An ROV takes a conical cover off a seabed unit by a round bar 19 mm in diameter and 150 mm long, and two of these parts carry that bar. Measured from the cover's axis and its foot, the bar lies level, 285 mm out and 80 mm up. The cover is stainless sheet, 480 mm across at the foot and 336 mm at 115 mm height. The unit's flat top lies level with the cover's foot and runs on under the bar. The ROV's jaws need at least 110 mm of free bar between the two parts. The pull can be 500 N in any direction. Cover and bar stay in seawater without anodes. 24 are needed a year.

Cut from 6 mm 316 by laser, the lug matches cover and bar and welds to both. It stands square to the bar, 62 mm from the middle, so 124 mm lies between the two lugs and the bar's end projects 7 mm for its outer seam.

The foot follows the cone's flank from 12 to 100 mm height, a seam about 105 mm long. An upward pull of 500 N, taken by one lug alone, acts some 90 mm out: 500 × 90/(6 × 105²/6) = 4 MPa. A pull along the bar bends the plate flat and is worse. Shared by two lugs, it gives 250 × 90/(105 × 6²/6) = 36 MPa, still low for 316.

Toward the bar the plate narrows to a 40 mm nose with 18 mm corner radii, so that a tether does not catch. The 19.4 mm hole lets the bar slide in before welding.

Without anodes, seawater attacks 316 in narrow gaps first, and a weld at the bar's end alone leaves the 0.2 mm round the bar open on the lug's inner face. So the bar gets a 3 mm seam all round on both faces of each lug, which still leaves 118 mm for the jaws, and the foot gets one along both faces and round its ends. On the outer face this seam also fills a gap of about 2 mm, as the round cover curves away from the square-cut foot, so its leg on the lug is 5 mm there. Cover, lugs and bar are then pickled and painted together.

The model, in CadQuery, of the plate before welding:

```python
"""Cowl lug. The origin lies on the bar's axis: x points out from the cover's axis, y up and z along the bar. The lug's foot lies along the cover's flank. Closed seams run all round the foot, and round the bar on both faces."""

from math import atan2, degrees, radians, sqrt, tan
import cadquery as cq


def tand(angle):
    return tan(radians(angle))


GAP = 0.05  # root gap of the welds
GRIP_D = 19
COWL_D = 480
COWL_TOP_D = 336
COWL_H = 115
COWL_SLOPE = degrees(atan2(COWL_H, (COWL_D - COWL_TOP_D) / 2))
COWL_GRIP_AT, LUG_X, LUG_T, LUG_FOOT_Z, LUG_NOSE = (285, 80), 62, 6, 12, 20  # first the ROV's bar to ISO 13628-8, out from the cover's axis and up from its foot, with 70 of room to the cover and to the flat top below

y, z = COWL_GRIP_AT  # in the cover's own axes: y out, z up
middle = (LUG_FOOT_Z + z + LUG_NOSE) / 2
r = COWL_D / 2 - middle / tand(COWL_SLOPE) + 2 * GAP
flank = sqrt(r**2 - LUG_X**2)
foot = [(flank - (height - middle) * r / flank / tand(COWL_SLOPE) - y, height - z) for height in (z + LUG_NOSE, LUG_FOOT_Z)]
lug = (
    cq.Workplane("XY")
    .polyline([*foot, (LUG_NOSE, -LUG_NOSE), (LUG_NOSE, LUG_NOSE)])
    .close()
    .extrude(LUG_T)
    .edges("|Z and >X")
    .fillet(LUG_NOSE - 2)
    .faces(">Z")
    .workplane(origin=(0, 0, LUG_T))
    .hole(GRIP_D + 2 * 0.2)
)

result = lug
```
